The drive of a 12 kV disconnector needs a carrier in front of its row of five gears, for indoor use, 200 a year; positions are in mm right and up from the middle gear's axis, and the outer gears' teeth reach 265 to each side. It is clamped by M8 studs to four pillars at (±205, ±75), takes the crank shaft's bush, 18 across, at (-105, 0), and at (105, 0) a 1.7 kg gear motor of up to 6 N m with a 28 mm spigot and four M5 screws on a 40 mm circle. It also holds a switch shelf by two 5 mm rivets at (-60, 80) and (150, 80), and guides a 6 mm stop plate whose two tabs, 10 wide, slide 36 to either side of x = -168 and x = -34, with their undersides 17 below the axis.

Everything this carrier holds lies in one plane, so it is a flat plate: S235, 4 mm thick, laser-cut and zinc-plated. At 540 x 190 mm it takes in all the fixings and reaches 5 mm past the outer gears' teeth.

The bush is pressed in, which a laser-cut edge is too rough for. Its 18 mm seat is therefore reamed, and masked from the zinc. The motor centres itself in a 28.2 mm hole, and its screws bear 6 N m / (4 x 0.02 m) = 75 N each.

Two slots guide the stop plate. They are 82 mm long, for a 10 mm tab and 36 mm of travel each way, and 6.6 mm high, which leaves 0.3 mm above and below the tab.

The 9 mm pillar holes let the plate shift 0.5 mm on its M8 studs, so the gears it carries can be set to their neighbours before the studs are tightened.

The model, in build123d:

```python
"""Gear plate."""

import math
from functools import cache
from build123d import *

SIDES = (-1, 1)
CUT = Mode.SUBTRACT


def polar(radius, angle, centre=(0, 0)):
    return centre[0] + radius * math.cos(math.radians(angle)), centre[1] + radius * math.sin(math.radians(angle))


RIVET_HOLE = 5.1
BUSH_SEAT = 18
POLE_PITCH = 210
SWITCH_Z = 1630
GEAR_PLATE_T = 4
SWITCH_PILLARS = [(s * 205, t * 75) for s in SIDES for t in SIDES]
CRANK_X = -POLE_PITCH / 2
SWITCH_MOTOR_X = POLE_PITCH / 2
SHELF_FIXINGS = [(-60, 80), (150, 80)]
MOTOR_SCREWS = [polar(20, 45 + 90 * k) for k in range(4)]
GATE_TRAVEL = 36
STOP_Z = SWITCH_Z - 17
STOP_T = 6
STOP_PLAY = 0.3
STOP_TAB_W = 10
STOP_TAB_X = (-168, -34)


def prism(sketch, z0, z1, plane=Plane.XY, mode=Mode.ADD):
    """A sketch extruded from z0 to z1 along the plane's normal."""
    extrude(plane.offset(z0) * sketch, amount=z1 - z0, dir=plane.z_dir, mode=mode)


def circles(d, points=((0, 0),)):
    with BuildSketch() as sketch:
        with Locations(*points):
            Circle(d / 2)
    return sketch.sketch


def rectangles(w, h, r=0, points=((0, 0),), turn=0):
    with BuildSketch() as sketch:
        with Locations(*points):
            if r:
                RectangleRounded(w, h, r, rotation=turn)
            else:
                Rectangle(w, h, rotation=turn)
    return sketch.sketch


def holes(d, z0, z1, points=((0, 0),), plane=Plane.XY):
    prism(circles(d, points), z0, z1, plane, CUT)


def moved_by(points, u, v):
    return [(a + u, b + v) for a, b in points]


def motor_seat(z0, z1, at, plane=Plane.XY):
    holes(28.2, z0, z1, [at], plane)
    holes(5.5, z0, z1, moved_by(MOTOR_SCREWS, *at), plane)


@cache
def make_gear_plate():
    with BuildPart() as carrier:
        prism(rectangles(540, 190, 10), 0, GEAR_PLATE_T)
        holes(9, 0, GEAR_PLATE_T, SWITCH_PILLARS)
        holes(BUSH_SEAT, 0, GEAR_PLATE_T, [(CRANK_X, 0)])
        holes(RIVET_HOLE, 0, GEAR_PLATE_T, SHELF_FIXINGS)
        motor_seat(0, GEAR_PLATE_T, (SWITCH_MOTOR_X, 0))
        stop_slots(STOP_TAB_X, GEAR_PLATE_T)
    return carrier.part


def stop_slots(tabs, t):
    prism(rectangles(STOP_TAB_W + 2 * GATE_TRAVEL, STOP_T + 2 * STOP_PLAY, points=[(x, STOP_Z + STOP_T / 2 - SWITCH_Z) for x in tabs]), 0, t, mode=CUT)


result = make_gear_plate()
```
